The left cheek of a robot's wrist is an open room in which a motor lead rolls in a loop as the wrist tilts. It needs a lid.

Datum: the tilt axis; x points forward along the wrist.

- Rim of the room: the belt round two circles, 114 mm radius at x = 0 and 106 mm radius at x = -264.4. A 1.5 mm rubber gasket, 17 mm wide, lies on it.
- Eight M6 threads, evenly spaced along a line 9 mm inside that outline, one of them where the lower straight edge leaves the larger arc.
- The lead dives into a 57 mm hub mouth at the datum. A fitter must be able to see it there without taking the lid off.
- A round cover closes that view: six M5 screws on a 76 mm circle, the first 30° from x, each reaching 5 mm past the cover.
- Foam dust and hosing down; 400 a year.

The lid follows the gasket's outline, about 484 × 228 mm, so it covers the whole rim and nothing sticks out to catch. The eight M6 holes are about 145 mm apart. Steel sheet of 3.04 mm is stiff enough to press the soft rubber between them; S235 does, since there is no other load.

Over the hub I cut a 56 mm opening, practically as wide as the mouth behind it, so the whole entry of the lead can be seen. The small cover's six M5 threads are tapped straight into the sheet. That gives nearly four turns, enough for a light cover, and saves loose nuts that could fall into the cable room.

Sheet on sheet, the small cover would let the hose's water into the room, and so would the six threads, which run right through. So the cover lies on a 1.5 mm rubber ring, and its screws are set in medium-strength locking compound, fresh each time the cover comes off. I ask the cover's designer for the ring: 96 mm across like the cover, with a 56 mm hole and six 5.5 mm holes for the screws. They still reach 3.5 mm past the ring, through the whole sheet.

Laser cutting makes outline, opening and holes in one go, with no tool to buy. Tapping and painting follow.

CAD program (CadQuery, mm):

```python
"""Cable lid. Its origin is on the tilt axis, with x forward and y down on the wrist; z = 0 lies on the gasket and z points outward."""

import math
import cadquery as cq

THIN = 3.04
M6_CLEAR = 6.6
M5_THREAD = 5
STAGES_5 = ((1, 15, 113), (1.5, 20, 108), (3, 17, 63))


def outline(circles):
    """The wire of a belt laid anticlockwise round two circles (x, r) on the x axis, the front one first."""
    (xa, ra), (xb, rb) = circles
    t = math.pi - math.acos((ra - rb) / (xa - xb))
    c, s = math.cos(t), math.sin(t)
    return (
        cq.Workplane("XY")
        .moveTo(xa + ra * c, ra * s)
        .lineTo(xb + rb * c, rb * s)
        .threePointArc((xb - rb, 0), (xb + rb * c, -rb * s))
        .lineTo(xa + ra * c, -ra * s)
        .threePointArc((xa + ra, 0), (xa + ra * c, ra * s))
        .close()
    )


def around(circles, inset, count):
    """Evenly spaced points inside an outline."""
    wire = outline([(x, r - inset) for x, r in circles]).val()
    return [(round(p.x, 1), round(p.y, 1)) for p in (wire.positionAt(k / count) for k in range(count))]


def centres(stage):
    module, pinion, wheel = stage
    return module * (pinion + wheel) / 2


def shaft_behind(at, stage, y):
    return at[0] - math.sqrt(centres(stage) ** 2 - (y - at[1]) ** 2), y


THIRD_AT = shaft_behind((0, 0), STAGES_5[2], 8)
SECOND_AT = shaft_behind(THIRD_AT, STAGES_5[1], -30)
MOTOR_5_X = shaft_behind(SECOND_AT, STAGES_5[0], 0)[0]
CHEEK_OUTLINE = [(0, 114), (MOTOR_5_X, 106)]
CABLE_LID_BOLTS = around(CHEEK_OUTLINE, 9, 8)

lid = (
    outline(CHEEK_OUTLINE)
    .pushPoints(CABLE_LID_BOLTS)
    .circle(M6_CLEAR / 2)
    .pushPoints([(0, 0)])
    .circle(56 / 2)
    .extrude(THIN)
)

# through a rubber ring under the cover; locking compound seals the threads
hub_cover_threads = cq.Workplane("XY").polarArray(76 / 2, 30, 360, 6).circle(M5_THREAD / 2).extrude(THIN)

result = lid.cut(hub_cover_threads)
```
